A red and a blue status lamp sit on a small upright circuit board behind the front wall of a plastic housing. Please design the part that brings their light to the outside.

Take the board's front face as datum. On the lamp's centre line the wall's inner face is 5.2 mm in front of it and the outer face 7.5 mm. The wall leans back toward the board by 17.5 degrees, top inwards. It has a round hole of 3.1 mm, square to the board. Leave 1.5 mm free over the board for the lamps. The part goes in from inside, must not come out through the front, and should end about level with the polished outer face. There is no load beyond a fingertip. Indoor use, 100,000 a year.

Clear polycarbonate, injection moulded and polished, carries the light. A 3 mm pin fills the 3.1 mm hole with 0.1 mm for glue. Behind it a collar of 4.6 mm gathers light from both lamps and cannot pass through the hole.

Because the wall leans back, the collar's top edge meets it first, about 4.5 mm from the board. From that shoulder the pin runs 2.8 mm forward. It ends 0.3 mm under the outer face at the middle and about level with it at the top. The collar runs 2.8 mm back, which leaves 1.65 mm over the board.

The pin's tip has a 0.3 mm chamfer to find the hole. The mould parts at the shoulder, so no parting line crosses the visible end, and the collar tapers by 0.1 mm in radius to release.

The part in OpenSCAD (millimetres):

```openscad
// Light pipe. Origin on its axis in the collar's shoulder, 4.45 mm in front of the board; z points forward, out through the wall.

$fn = 96;

LAMP_D = 3;
LAMP_L = 2.8;
LAMP_COLLAR_D = 4.6;
LAMP_COLLAR_L = 2.8;

module pipe() {
    rotate_extrude()
        polygon([
            [0, -LAMP_COLLAR_L],
            [LAMP_COLLAR_D / 2 - 0.1, -LAMP_COLLAR_L],
            [LAMP_COLLAR_D / 2, 0],
            [LAMP_D / 2, 0],
            [LAMP_D / 2, LAMP_L - 0.3],
            [LAMP_D / 2 - 0.3, LAMP_L],
            [0, LAMP_L]
        ]);
}

pipe();
```
